Small gear wanted, one a year, for the ballast drive of a model submarine. It sits on a gear motor and turns a brass wheel.

Wheel: module 0.5, 32 teeth, 20° pressure angle, 4 mm wide, its axis 14 mm from the motor's.

Distances along the motor's shaft, from the motor's face:
- mounting plate, 0 to 2 mm;
- heads of two mounting screws, up to 3.6 mm, on a radius of 5.5 mm;
- the wheel's teeth, 8 to 12 mm;
- shaft end, 11.5 mm;
- the next frame, 14 mm.

The shaft is 3 mm, with a flat 1 mm from its centre that starts 3 mm from the motor's face. The motor runs at 350 rpm and gives 24 mN·m, or about 76 mN·m stalled. It reverses often, so the gear must not work loose. It runs dry inside the hull and must come off for a motor change.

Centre distance and wheel leave one tooth count: 14 = 0.5 × (32 + z)/2 gives 24 teeth, a pitch diameter of 12 mm and 13 mm over the tips. Hobbed brass does for this speed. The teeth are thinned by 0.05 mm for backlash.

At stall the tooth force is 76/6 = 12.7 N. On a 4 mm width that bends the tooth with 12.7/(4 × 0.5 × 0.34) = 19 MPa, so the wheel's width is enough.

The set screw needs a place away from the teeth. A hub 8 mm across and 4 mm long fills the room between the teeth and the mounting screws, from 4 to 8 mm, and clears their heads by 0.4 mm. An M2 thread through its middle meets the shaft's flat, which holds in both directions. The screw goes in with a drop of weak thread locker, or the reversing would back it out; a key still undoes it for a motor change. A 3 mm screw ends level with the hub, so nothing sticks out. The 3 mm bore is reamed to fit the shaft.

The part in FreeCAD (millimetres):

```python
"""Pinion. z = 0 is the teeth's face toward the motor, 8 mm from the motor's own face; z points away from the motor."""

import math
import FreeCAD as App
import Part
from FreeCAD import Vector

EDGE = 0.15  # chamfer on turned edges
MODULE = 0.5
PINION_TEETH = 24
PRESSURE_ANGLE = 20
BACKLASH = 0.05
GEAR_W = 4
PINION_HUB_D, PINION_HUB_L = 8, 4
TANK_SHAFT_D = 3


def polar(radius, angle):
    return Vector(radius * math.cos(math.radians(angle)), radius * math.sin(math.radians(angle)), 0)


def gear_outline(teeth):
    """Involute spur teeth, the first on +x."""
    pitch_r, pressure = MODULE * teeth / 2, math.radians(PRESSURE_ANGLE)
    base_r, root_r, tip_r = pitch_r * math.cos(pressure), pitch_r - 1.25 * MODULE, pitch_r + MODULE

    def flank(radius, middle, side):
        roll = math.acos(min(base_r / radius, 1))
        half = (math.pi * MODULE / 2 - BACKLASH) / (2 * pitch_r) + math.tan(pressure) - pressure - math.tan(roll) + roll
        return polar(radius, middle + side * math.degrees(half))

    edges = []
    for middle in (360 * k / teeth for k in range(teeth)):
        root_a, base_a, pitch_a, tip_a = [flank(r, middle, -1) for r in (root_r, base_r, pitch_r, tip_r)]
        root_b, base_b, pitch_b, tip_b = [flank(r, middle, 1) for r in (root_r, base_r, pitch_r, tip_r)]
        edges += [
            Part.LineSegment(root_a, base_a).toShape(),
            Part.Arc(base_a, pitch_a, tip_a).toShape(),
            Part.LineSegment(tip_a, tip_b).toShape(),
            Part.Arc(tip_b, pitch_b, base_b).toShape(),
            Part.LineSegment(base_b, root_b).toShape(),
            Part.LineSegment(root_b, flank(root_r, middle + 360 / teeth, -1)).toShape(),
        ]
    return Part.Face(Part.Wire(edges))


def spur_gear(teeth):
    """The toothed disc, with its tips chamfered at both ends."""
    gear = gear_outline(teeth).extrude(Vector(0, 0, GEAR_W))
    end_r = MODULE * (teeth + 2) / 2 - EDGE
    for radii in ((end_r, end_r + GEAR_W), (end_r + GEAR_W, end_r)):
        cone = Part.makeCone(*radii, GEAR_W)
        cone.rotate(Vector(0, 0, 0), Vector(0, 0, 1), 180 / teeth)  # seam in a tooth gap
        gear = gear.common(cone)
    return gear


hub = Part.makeCylinder(PINION_HUB_D / 2, PINION_HUB_L, Vector(0, 0, -PINION_HUB_L))
hub = hub.makeChamfer(EDGE, [e for e in hub.Edges if abs(e.CenterOfMass.z + PINION_HUB_L) < 1e-6])

pinion = spur_gear(PINION_TEETH).fuse(hub).removeSplitter()
pinion = pinion.cut(Part.makeCylinder(TANK_SHAFT_D / 2, PINION_HUB_L + GEAR_W + 2, Vector(0, 0, -PINION_HUB_L - 1)))
pinion = pinion.cut(Part.makeCylinder(2 / 2, PINION_HUB_D, Vector(0, 0, -PINION_HUB_L / 2), Vector(1, 0, 0)))

result = pinion
Part.show(result)
```
